- Each rotor motor of a camera drone needs a seat on its arm, and its speed controller needs a bed that takes its heat away. This part gives both.
- Datum: where the rotor's axis crosses the arm's axis.
- Arm side: two clamps present flat faces 13 mm from the arm's axis, each 8 mm along the arm and 37 mm across, centred 23 mm inboard and outboard. M3 bolts pass through them 15 mm either side of the arm's line.
- Motor: 47 mm across, four M3 threads on a 25 mm circle, at 45° to the arm.
- Controller: 42 x 20 x 6 mm, 20 g, flat, centred 65 mm inboard.
- From 42 mm inboard, everything must pass inside a 48 mm bore round the arm's axis.
- Thrust: 28 N, away from the arm or towards it.
- 480 a year, outdoors in dry weather.

One flat piece can do both jobs, so I laser-cut it from 2 mm 6061, tumble it to break the edges, and anodise it.

Over the clamps it is 39 mm wide, which leaves metal round the four 3.4 mm bolt holes. Thrust away from the arm bends it between motor screws and clamp bolts: 14 N x 14.2 mm = 198 N mm. At the weakest section, across the 15 mm centre hole, 24 mm of width is left, and the stress is about 12 MPa. Two millimetres is ample.

Inboard it narrows to a tongue 18 mm wide that ends 86 mm out, level with the controller's far end. The controller is stuck to it with heat-conducting tape, and the aluminium spreads its heat. Its outer corners then lie 23.3 mm from the arm's axis, inside the 24 mm allowed. The plate is symmetrical about the arm's line, so the same piece serves above and below the arm.

The model, in build123d:

```python
"""Motor plate. z = 0 is its face on the clamps, 13 mm from the arm's axis; +z points to the motor, -x inboard."""

import math
from build123d import *

PLATE_T = 2
CLAMP_T = 8
CLAMP_BOLT_Y = 15
POD_CLAMP_X = 23
M3_CLEAR = 3.4
ESC_SIZE, ESC_X = (42, 20, 6), -65
MOTOR_PCD = 25
CUT = Mode.SUBTRACT


def circle_of(diameter, angles=(45, 135, 225, 315)):
    return [(diameter / 2 * math.cos(math.radians(a)), diameter / 2 * math.sin(math.radians(a))) for a in angles]


def both_sides(half):
    return [(x, -y) for x, y in half] + half[::-1]


POD_BOLTS = [(i * POD_CLAMP_X, j * CLAMP_BOLT_Y) for i in (-1, 1) for j in (-1, 1)]


def holes(d, places, z0, z1):
    add([Solid.make_cylinder(d / 2, z1 - z0, Plane((x, y, z0))) for x, y in places], mode=CUT)


def outline(points, plane=Plane.XY, radius=0):
    """A closed sketch through the points, its corners rounded."""
    turn = sum(a[0] * b[1] - a[1] * b[0] for a, b in zip(points, [*points[1:], points[0]]))
    with BuildSketch(plane) as sketch:
        Polygon(*(points if turn > 0 else points[::-1]), align=None)
        if radius:
            fillet(sketch.vertices(), radius)
    return sketch.sketch


x, y = POD_CLAMP_X + CLAMP_T / 2, CLAMP_BOLT_Y + 4.5
with BuildPart() as plate:
    extrude(outline(both_sides([(ESC_X - ESC_SIZE[0] / 2, 9), (-x - 8, 9), (-x - 1, y), (x + 0.5, y)]), radius=3), PLATE_T)
    holes(M3_CLEAR, POD_BOLTS + circle_of(MOTOR_PCD), 0, PLATE_T)
    holes(15, [(0, 0)], 0, PLATE_T)

result = plate.part
```
